Boiled potato is pressed through the floor of this cup, which hangs in a ring of 85.4 mm bore and must lift out upward for washing. Taking the ring's top edge as datum, the cup may reach 60 mm below it. Hinge ears stand 47.5 mm from the axis and limit the rim. A plate on a swinging arm comes down inside with 560 N; it enters tilted, needs a lead-in and 0.5 to 1 mm of clearance a side, and will be shaped to follow the floor. The cup should hold 230 mL or more, let nothing over 3 mm through, drain fully, and stand fruit acid and dishwashers. The ring relies on a close fit to keep its shape. Yearly need: 100,000.

A deep round shell at this volume is a drawing job, so I use 0.61 mm 304 stainless steel. The outside is 85 mm, which leaves 0.2 mm a side in the ring and a bore of 83.8 mm. With a height of 51.5 mm it holds about 270 mL.

The wall flares out to a 93 mm rim. The flare seats on the ring's edge, so pressing only holds the cup tighter, and the same slope leads the tilted plate in. The lip is turned down, so the top of the rim is round, and the cut edge below is buffed.

The floor rises 4 mm in the middle, to resist about 0.1 MPa. It falls to a low line near the wall, where the outermost of 189 holes drain it. They are 2.5 mm across with at least 1.7 mm of metal between them, so one gang punch can pierce them. The 7.5 mm bottom corner is easy to draw and to wipe.

The model, in CadQuery:

```python
"""Cup. It stands on z = 0; the top edge of the ring, the brief's datum, is at z = 49.1."""

from math import cos, pi, radians, sin, tan
import cadquery as cq

CUP_D, CUP_H, CUP_CORNER, RIM_D = 85, 51.5, 7.5, 93
CUP_T, CUP_RISE, CUP_SLOPE, DOME_R = 0.61, 4, 20, 50  # the floor is domed up against the pressure
FLARE_R, FLARE_ANGLE, LIP_R, LIP_H = 1, 50, 0.8, 1.7
LIP = (RIM_D / 2 - CUP_T, CUP_H - CUP_T - LIP_R + LIP_R / tan(radians(FLARE_ANGLE / 2)))
FLARE_Z = LIP[1] - (LIP[0] - CUP_D / 2) / tan(radians(FLARE_ANGLE))
CUP_WALL = [(CUP_D / 2, FLARE_Z), LIP, (LIP[0], CUP_H - LIP_H)]
CUP_RADII = [DOME_R, CUP_CORNER, FLARE_R, LIP_R]
HOLE_D, HOLE_PITCH, HOLE_RINGS, HOLE_FIELD = 2.5, 4.6, 7, 69  # 189 holes; the outer ring drains the floor's lowest line
HOLE_RADII = [HOLE_FIELD / 2 * k / HOLE_RINGS for k in range(HOLE_RINGS + 1)]
HOLES = [
    (r * cos(2 * pi * i / n), r * sin(2 * pi * i / n))
    for r in HOLE_RADII
    for n in [max(1, round(2 * pi * r / HOLE_PITCH))]
    for i in range(n)
]


def left(direction):
    """The unit normal to the left of a direction."""
    return cq.Vector(-direction.y, direction.x).normalized()


def rounded_corners(points, radii, shift):
    """Start, middle and end of each corner's arc, on the line shifted to its left."""
    arcs = []
    for before, corner, after, radius in zip(points, points[1:], points[2:], radii):
        u = (corner - before).normalized()
        v = (after - corner).normalized()
        middle = (u + v).normalized()
        side = 1 if u.cross(v).z > 0 else -1
        length = radius * u.getAngle(v) / 2 if radius == 0 else radius * tan(u.getAngle(v) / 2)
        center = corner - u * length + left(u) * (side * radius)
        arcs.append([center + left(d) * (shift - side * radius) for d in (u, middle, v)])
    return arcs


def sheet_section(points, radii, thickness, plane):
    """A sheet that lies to the left of a line with rounded corners."""
    points = [cq.Vector(*p) for p in points]
    first, last = points[0], points[-1]
    first_left = first + left(points[1] - first) * thickness
    last_left = last + left(last - points[-2]) * thickness

    section = cq.Workplane(plane).moveTo(first.x, first.y)
    for start, middle, end in rounded_corners(points, radii, 0):
        section = section.lineTo(start.x, start.y).threePointArc(middle.toTuple(), end.toTuple())
    section = section.lineTo(last.x, last.y).lineTo(last_left.x, last_left.y)
    for start, middle, end in reversed(rounded_corners(points, radii, thickness)):
        section = section.lineTo(end.x, end.y).threePointArc(middle.toTuple(), start.toTuple())
    return section.lineTo(first_left.x, first_left.y).close()


def dished(d, corner):
    """The line that floor and plate share, from the axis to the wall. Its middle is raised, and its rounded corner stands on z = 0."""
    slope = radians(CUP_SLOPE)
    low = corner * (1 - 1 / cos(slope) - tan(slope))
    return [(0, CUP_RISE), (d / 2 - (CUP_RISE - low) / tan(slope), CUP_RISE), (d / 2, low)]


def cup_line():
    return dished(CUP_D, CUP_CORNER) + CUP_WALL


cup = sheet_section(cup_line(), CUP_RADII, CUP_T, "XZ").revolve(360, (0, 0, 0), (0, 1, 0))
holes = (
    cq.Workplane("XY", origin=(0, 0, -CUP_T))
    .pushPoints(HOLES)
    .circle(HOLE_D / 2)
    .extrude(CUP_RISE + 3 * CUP_T)
)

result = cup.cut(holes)
```
